- Fixes an arm tube across the back of a joint actuator.
- Datum: actuator axis on its back face; the tube leaves along +x.
- Actuator: back of 33.5 mm radius, running on flat under the tube to x = 47.5, and to x = 73 where y is below 3.5; six M5 threads, 5.5 deep, on a 52 mm circle at ±67.5°, ±112.5° and ±157.5°; two 3 mm dowels at (0, ±22), 3.3 mm out; central 15 mm cable bore.
- Tube: 31.75 mm outside, axis at z = 20, end at x = 12.5. A 2 mm dowel at x = 25 keys it from below.
- Clamp cap: 23 × 48 mm over the tube's end, four M5 screws at x = 18 and 30, y = ±19.75, reaching 8.5 mm below the tube's axis.
- Cover: three M2.5 screws on a 28.3 mm radius at 96°, 180° and 264°.
- Leads of 3 and 5 mm turn from tube and bore to the +y side, bent at 12 and 15.5 mm.
- Moment about the tube's axis: 12 N m held, 38 N m peak.
- 100 a year.

The moment about the tube tries to peel the foot off the actuator, so the path from saddle to screws decides the shape. I mill foot and saddle in one piece from 6061-T6, anodised black.

The foot is a 62 mm disc, 5 mm thick, so M5×10 screws get 5 mm of thread. The saddle is 23 mm long, with 4.1 mm under the tube and its top 0.5 mm below the tube's axis, so the cap can squeeze.

The leads need a large opening, 29 × 34 mm, which would leave the foot weak beside the saddle. Two ribs run along its edges just inside the dowels. They rise to 11 mm at the saddle and blend into it with a 2 mm radius. I estimate 175 MPa there at peak, still to be tested. The ribs stay low so that the leads can cross above them.

The part in build123d (millimetres):

```python
"""Case adapter."""

from functools import cache
from math import cos, radians, sin, tan
from build123d import *

def polar(radius, angle, centre=(0, 0)):
    return (centre[0] + radius * cos(radians(angle)), centre[1] + radius * sin(radians(angle)))


SEAT_R = 31
SEAT_T = 5
SEAT_HOLE = 38
TUBE_D = 31.75
TUBE_START = 12.5
TUBE_AXIS = 20
CLAMP_L = 23
CLAMP_W = 48
CLAMP_GAP = 1
CLAMP_END = TUBE_START + CLAMP_L
CLAMP_BOLTS = [(TUBE_START + CLAMP_L / 2 + x, y) for x in (-6, 6) for y in (-19.75, 19.75)]
SADDLE_BLEND = 20
SADDLE_EDGE = 9
SADDLE_TOP = TUBE_AXIS - CLAMP_GAP / 2
RIB_TOE, RIB_TOP, RIB_Y, RIB_BLEND = -5, 11, 20.4, 2  # two ribs tie the case adapter's saddle to its foot, inside the dowels and under the leads
OPENING_FRONT_R, OPENING_REAR_R = 12, 6.5  # corners of the opening in that foot
LARGE_DOME_SCREWS = [polar(28.3, a) for a in (96, 180, 264)]
M5_FREE = 5.5
M5_HEAD = 9
M5_DRILL = 4.2
M5_THREAD = 9.5
M5_HOLE = 11
LEAD = 0.3  # lead-in of seats and bores
PIN_D = 3
DOWEL_PRESS = 0.02  # for a hole that holds a 3 mm dowel; this part has none, as its two slip over the actuator's dowels. The tube's 2 mm dowel is set with retaining compound
TUBE_PIN_D = 2
TUBE_PIN_AT = 25
CLAMP_MOUTH = 0.6
MOUNT_HOLES = [polar(26, 67.5 + 45 * k) for k in range(6)]
CASE_PINS = [(0, -22), (0, 22)]
RUN = 0.03
CENTRE_LOW = (Align.CENTER, Align.CENTER, Align.MIN)


def block(x0, x1, y0, y1, radius=0):
    with BuildSketch() as plan:
        with Locations(((x0 + x1) / 2, (y0 + y1) / 2)):
            RectangleRounded(x1 - x0, y1 - y0, radius) if radius else Rectangle(x1 - x0, y1 - y0)
    return plan.sketch


def polygon(points):
    with BuildSketch() as plan:
        with BuildLine():
            Polyline(*points, close=True)
        make_face()
    return plan.sketch


def turned(profile):
    """A ring or shaft from its half section, as (diameter, z)."""
    with BuildPart() as piece:
        revolve(Plane.XZ * polygon([(d / 2, z) for d, z in profile]), Axis.Z)
    return piece.part


def blind(d, depth, drill=None, drilled=None):
    """A blind hole down from z = 0; a thread of d is drilled deeper at its core size."""
    drill, drilled = drill or d, drilled or depth
    steps = [(d, -depth), (drill, -depth)] if drill < d else []
    return turned([(0, 0), (d, 0), *steps, (drill, -drilled), (0, -drilled - drill / 2 * tan(radians(20)))])


def dowel_hole(depth, play=-DOWEL_PRESS):
    """A reamed hole down from z = 0: a press fit, or with play a slip fit."""
    return turned([(0, 0), (PIN_D + play + 2 * LEAD, 0), (PIN_D + play, -LEAD), (PIN_D + play, -depth), (0, -depth)])


def mouth(z):
    """The chamfer where a tube enters its clamp along z."""
    return turned([(0, z - CLAMP_MOUTH), (TUBE_D, z - CLAMP_MOUTH), (TUBE_D + 2 * CLAMP_MOUTH, z), (0, z)])


CASE_ADAPTER_BOLTS = MOUNT_HOLES


def make_adapter(radius, thick, toe, saddle, bore, bolts, pins, dome_screws, ribs=None):
    """A round foot on the actuator and a saddle, of that plan, for a tube that leaves along x; the saddle's back rises from x = toe."""
    w = CLAMP_W / 2
    with BuildPart() as adapter:
        extrude(saddle, SADDLE_TOP, dir=(0, 0, 1))
        extrude(Plane.YZ * polygon([(SADDLE_EDGE - w, 0), (w - SADDLE_EDGE, 0), (2 * w - SADDLE_EDGE, w), (SADDLE_EDGE - 2 * w, w)]), CLAMP_END, dir=(1, 0, 0), mode=Mode.INTERSECT)
        Cylinder(radius, SADDLE_TOP, align=CENTRE_LOW)
        extrude(Plane.XZ * polygon([(-2 * w, thick), (toe, thick), (TUBE_START, SADDLE_TOP), (-2 * w, SADDLE_TOP)]), 2 * w, both=True, mode=Mode.SUBTRACT)
        if ribs:
            extrude(ribs, RIB_Y, both=True)
        with BuildSketch(Plane.YZ):
            with Locations((0, TUBE_AXIS)):
                Circle(TUBE_D / 2)
            add(block(-w, w, 0, thick), mode=Mode.SUBTRACT)
        extrude(amount=TUBE_START, mode=Mode.SUBTRACT)
        with BuildSketch(Plane.YZ.offset(TUBE_START)):
            with Locations((0, TUBE_AXIS)):
                Circle(TUBE_D / 2)
        extrude(amount=CLAMP_L, mode=Mode.SUBTRACT)
        extrude(bore, TUBE_AXIS, mode=Mode.SUBTRACT)
        with Locations(*[(*p, TUBE_AXIS) for p in bolts]):
            CounterBoreHole(M5_FREE / 2, M5_HEAD / 2, TUBE_AXIS - SEAT_T)
        with Locations(*[(*p, SADDLE_TOP) for p in CLAMP_BOLTS]):
            add(blind(5, M5_THREAD, M5_DRILL, M5_HOLE), mode=Mode.SUBTRACT)
        with Locations(*dome_screws):
            Hole(2.5 / 2)
        add(Pos(0, 0, TUBE_AXIS) * Rot(0, 90, 0) * mouth(CLAMP_END), mode=Mode.SUBTRACT)
        with Locations((TUBE_PIN_AT, 0)):
            Hole(TUBE_PIN_D / 2)
        with Locations(*[Location((*p, 0), (180, 0, 0)) for p in pins]):
            add(dowel_hole(SEAT_T, RUN), mode=Mode.SUBTRACT)
    return adapter.part


@cache
def make_case_adapter():
    """Two low ribs lead the arm's side moment from the saddle into the foot and its screws."""
    with BuildSketch() as saddle:
        Circle(SEAT_R)
        add(block(TUBE_START, CLAMP_END, -CLAMP_W / 2, CLAMP_W / 2))
        fillet([v for v in saddle.vertices() if TUBE_START < v.X < SEAT_R - 1], SADDLE_BLEND)
        add(block(TUBE_START, CLAMP_END, -SEAT_R, SEAT_R), mode=Mode.INTERSECT)
    with BuildSketch() as bore:
        add(block(-SEAT_HOLE / 2, TUBE_START - 2.5, -SEAT_HOLE / 2 + 2, SEAT_HOLE / 2 - 2))
        fillet(bore.vertices().group_by(Axis.X)[-1], OPENING_FRONT_R)
        fillet(bore.vertices().group_by(Axis.X)[0], OPENING_REAR_R)
    with BuildSketch(Plane.XZ) as ribs:
        add(polygon([(RIB_TOE, SEAT_T), (TUBE_START + 1, SEAT_T), (TUBE_START + 1, SADDLE_TOP), (TUBE_START, SADDLE_TOP), (TUBE_START, RIB_TOP)]))
        fillet(ribs.vertices().sort_by_distance((TUBE_START, RIB_TOP))[0], RIB_BLEND)
    return make_adapter(SEAT_R, SEAT_T, TUBE_START, saddle.sketch, bore.sketch, CASE_ADAPTER_BOLTS, CASE_PINS, LARGE_DOME_SCREWS, ribs.sketch)


result = make_case_adapter()
```
